In the lift of a patient table, each lever is a long steel bar with a short arm standing square on it; the arm's far end turns on the base. Measured from the bar's centreline, the pivot axis is 138 mm away. The bar is 50 mm deep in the plane of swing and 30 mm thick. At the pivot a steel sleeve, 24.9 mm across and 33 or 34 mm long, passes through the arm and must stand out 2 mm or more on the outer side. A diagonal brace, also 50 x 30 mm, meets the arm's side with its middle 135 mm from the datum. Any open end is closed by a plug reaching 14 mm in. Taking two levers as carrying everything, the pivot sees 5.2 kN in the plane of swing. 800 are needed a year.

The load lies in the plane of swing, so the section should be deep there and thin across. I use the bar's own size, 50 x 30 x 4 box tube in S235: the faces line up for welding, and the sleeve stands out 2 mm or more on the outer side.

The arm starts on the bar's face, 25 mm from the datum, and is sawn square to 145 mm. Without the brace, bending at that weld would be 5.2 kN × 113 mm = 588 N·m. On about 6,400 mm³ that is 92 MPa, well under the 235 MPa yield, and the brace lowers it.

A 25 mm cross hole takes the sleeve with 0.1 mm to spare for welding in. The tube runs 32 mm past the pivot. The hole's edge is then 19.5 mm from the end, so the 14 mm plug clears the sleeve.

CAD program (build123d, mm):

```python
"""Lever arm."""

from build123d import *

LINK_TUBE = (30, 50, 4)
PIVOT_V = 138
OVERHANG = 32  # tube beyond a pin
SLEEVE_D = 25
HIGH = (Align.CENTER, Align.CENTER, Align.MAX)


def toward(side):
    return Rot(-90 * side, 0, 0)


def corner(wall):
    return min(2 * wall, 6)


def box_section(size, x=0):
    width, height, wall = size
    with BuildSketch(Plane.YZ.offset(x)) as section:
        RectangleRounded(width, height, corner(wall))
        RectangleRounded(width - 2 * wall, height - 2 * wall, corner(wall) - wall, mode=Mode.SUBTRACT)
    return section.sketch


def holes(d, depth, way, *spots):
    """Holes that start at the spots, on a face that looks the given way."""
    with Locations(*(Pos(*spot) * way for spot in spots)):
        Cylinder(d / 2, depth, align=HIGH, mode=Mode.SUBTRACT)


def cross_holes(d, length, *points):
    """Holes along y through points of the side view."""
    holes(d, length, toward(1), *((p[0], length / 2, p[1]) for p in points))


with BuildPart() as tube:
    extrude(box_section(LINK_TUBE, LINK_TUBE[1] / 2), PIVOT_V + OVERHANG - LINK_TUBE[1] / 2)
    cross_holes(SLEEVE_D, LINK_TUBE[0], (PIVOT_V, 0))

result = tube.part
```
